Culture medium is kept sterile in a PET bottle by this screw cap, 500,000 a year. Depths run down from the neck's flat rim.
- Rim Ø34.2 outside. Mouth Ø31.6 to 4 mm deep, with a 30° lead-in over the first 0.6 mm. Below 4 mm it narrows, at 20° to its axis.
- Neck thread: 38-430, right-hand, Ø37.2 on a Ø34.7 neck, pitch 4.23, 1.5 turns. Its lower flank bears, slopes 10°, and starts 20 mm down, 45° from the bottle's x axis.
- A collar lies 26.9 mm down; the cap must stay clear of it.
- Closing torque up to 2.9 N·m, which puts about 280 N on the rim; a leak test at 0.95 bar adds 74 N.
- A gloved hand opens it, within 2.5 turns.
- It must seal from −80 to 50 °C, and when slightly loosened.
- Sterilised by electron beam.
- Each material touching the medium must be validated.

One material has to be both cap and seal, so I mould it in radiation-stable medical PP, with no liner.

A ring 4.5 mm long, tapering from 0.8 to 0.4 mm, hangs into the mouth. Its bead is 32.0 mm across, 0.2 mm a side over the bore, and keeps sealing while the cap backs off two thirds of a turn. A flat seat meets the rim as stop and second seal; in the cold the skirt pulls it tighter.

The skirt reaches 25.7 mm below the seat and clears the collar by 1.2 mm. A plain 35.1 mm bore centres the rim before the threads meet. The thread starts half a turn below the neck's, so it lets go after about two turns. It runs out into the plain bore, which lets the mould's core unscrew.

Sixty ribs give grip. Their flutes are shallow over the thread, where 1.4 mm of wall remains: 354 N / 172 mm² = 2.1 MPa.

CAD program (CadQuery, mm):

```python
"""Cap. The cap, with its lower edge on z = 0 and the neck's rim at z = 25.7.

HEIGHT, RIM_Z, THREAD_Z and CAP_Z are heights above the bottle's base.
"""

import cadquery as cq
from math import asin, copysign, cos, radians, sin, tan

HEIGHT = 144.3
WALL = 1.5
RIM_Z = 141
MOUTH_D = 31.6
PITCH, THREAD_D = 4.23, 37.2
CAP_THREAD_D, CAP_CREST_D = 37.6, 35.6
CREST_W, BEARING_ANGLE, BACK_ANGLE = 0.8, 10, 33
NOSE_ANGLE = 15
FLANK_PLAY = 0.05
CAP_TURNS, CAP_LEADS = 2.75, 0.5  # it starts below the neck's and runs into the plain bore, so its core unscrews
THREAD_Z, THREAD_START = 121, 45  # the neck's thread ends on the parting of the bottle's mould
CAP_D, CAP_H, CAP_DRAFT = 41.7, 29, 1
DOME_R, EDGE_R = 110, 1.5
BAND_H, BAND_STEP = 10, 0.15
RIBS, FLUTE_R, FLUTE_DEPTHS = 60, 0.8, (0.2, 0.55)  # shallow over the thread, deeper where the wall is thick
ROOF, LEAD_IN, INSIDE_R, CORE_DRAFT = 2, 0.5, 0.3, 0.6
BORE_D, STEP_Z, STEP_H = 35.1, 13.3, 0.9  # plain bore that takes the lip before the threads meet
CAP_Z = HEIGHT - CAP_H
SEAT_Z = RIM_Z - CAP_Z
RING_H, RING_ROOT, RING_TIP, BEAD_DOWN = 4.5, 0.8, 0.4, 3.4
SQUEEZE, ROOT_PLAY, TIP_PLAY = 0.2, 0.05, 0.25  # bead, root and tip against the mouth, a side
RING_R = MOUTH_D / 2 - ROOT_PLAY


def make_thread(root, tip, turns):
    """A thread from radius root to tip, with tapered ends; the tip of its bearing flank starts on +x at z = 0."""
    way = copysign(1, tip - root)  # the neck's bears downward, the cap's upward
    foot = root - way * WALL / 3
    bearing, back = ((tip - foot) * tan(radians(angle)) for angle in (BEARING_ANGLE, BACK_ANGLE))
    thread = (
        cq.Workplane("XZ")
        .polyline([(foot, -bearing), (tip, 0), (tip, way * CREST_W), (foot, way * CREST_W + back)])
        .close()
        .sweep(cq.Wire.makeHelix(PITCH, turns * PITCH, root), isFrenet=True)
    )
    ends = sorted(thread.faces().vals(), key=lambda f: f.Area())[:2]
    ends.sort(key=lambda f: f.Center().z)
    for end, angle in zip(ends, (-NOSE_ANGLE, 360 * turns + NOSE_ANGLE)):
        point = cq.Vector(
            foot * cos(radians(angle)), foot * sin(radians(angle)), way * CREST_W / 2 + PITCH * angle / 360
        )
        sides = [
            cq.Face.makeFromWires(cq.Wire.makePolygon([e.startPoint(), e.endPoint(), point], close=True))
            for e in end.Edges()
        ]
        nose = cq.Solid.makeSolid(cq.Shell.makeShell([end, *sides]))
        thread = thread.union(cq.Workplane(obj=nose))
    return thread


def crest(z):
    """The radius over the cap's ribs at height z."""
    return CAP_D / 2 - BAND_STEP - z * tan(radians(CAP_DRAFT))


thread, bore, lean = CAP_THREAD_D / 2, BORE_D / 2, tan(radians(CORE_DRAFT))
seat_corner, ring_corner = (bore - (SEAT_Z - STEP_Z - STEP_H) * lean, SEAT_Z), (RING_R - RING_ROOT, SEAT_Z)
over_bead, bead = (RING_R, SEAT_Z + RING_H - 2 * BEAD_DOWN), (MOUTH_D / 2 + SQUEEZE, SEAT_Z - BEAD_DOWN)
tip = (MOUTH_D / 2 - TIP_PLAY, SEAT_Z - RING_H)

# Skirt with its plain band, under a domed top
cap = (
    cq.Workplane("XZ")
    .polyline([(0, 0), (CAP_D / 2, 0), (crest(BAND_H) + BAND_STEP, BAND_H), (crest(BAND_H), BAND_H),
               (crest(CAP_H), CAP_H), (0, CAP_H)])
    .close()
    .revolve(360, (0, 0), (0, 1))
    .intersect(cq.Workplane("XY").sphere(DOME_R).translate((0, 0, CAP_H - DOME_R)))
)
cap = (
    cap.edges("%CIRCLE")
    .filter(lambda e: e.Center().z > BAND_H + 1 and e.radius() < DOME_R / 2)
    .fillet(EDGE_R)
)

# Lead-in, thread's bore, plain bore, seat for the rim, sealing ring with its bead, and roof
roof_z = CAP_H - ROOF
roof_rise = roof_z - SEAT_Z
roof_r = (ring_corner[0] ** 2 + roof_rise ** 2) / (2 * roof_rise)
half = asin(ring_corner[0] / roof_r) / 2
inside = (
    cq.Workplane("XZ")
    .polyline([(0, roof_z), (0, 0), (thread + LEAD_IN, 0), (thread, LEAD_IN), (thread, STEP_Z),
               (bore, STEP_Z + STEP_H), seat_corner, (RING_R, SEAT_Z), over_bead])
    .threePointArc(bead, tip)
    .lineTo(tip[0] - RING_TIP, tip[1])
    .lineTo(*ring_corner)
    .threePointArc((roof_r * sin(half), roof_z - roof_r * (1 - cos(half))), (0, roof_z))
    .close()
    .revolve(360, (0, 0), (0, 1))
)
cap = cap.cut(inside)
cap = (
    cap.edges("%CIRCLE")
    .filter(lambda e: abs(e.Center().z - SEAT_Z) < 0.01 and e.radius() > RING_R - 0.01)
    .fillet(INSIDE_R)
)
cap = (
    cap.edges("%CIRCLE")
    .filter(lambda e: abs(e.Center().z - SEAT_Z) < 0.01 and abs(e.radius() - ring_corner[0]) < 0.01)
    .fillet(ROOF / 2)
)

# Thread, with its bearing flank under the neck's
flank = THREAD_Z - CAP_Z - (THREAD_D - CAP_CREST_D) / 2 * tan(radians(BEARING_ANGLE)) - FLANK_PLAY
cap = cap.union(
    make_thread(thread, CAP_CREST_D / 2, CAP_TURNS)
    .rotate((0, 0, 0), (0, 0, 1), THREAD_START - 360 * CAP_LEADS)
    .translate((0, 0, flank - CAP_LEADS * PITCH))
)

# Flutes, which leave the grip ribs between them
flute = cq.Solid.makeLoft([
    cq.Wire.makeCircle(FLUTE_R, cq.Vector(crest(z) - depth + FLUTE_R, 0, z), cq.Vector(0, 0, 1))
    for z, depth in zip((BAND_H, CAP_H), FLUTE_DEPTHS)
])
flutes = cq.Workplane("XY").polarArray(0, 180 / RIBS, 360, RIBS).eachpoint(lambda loc: flute.moved(loc))
cap = cap.cut(flutes)

result = cap
```
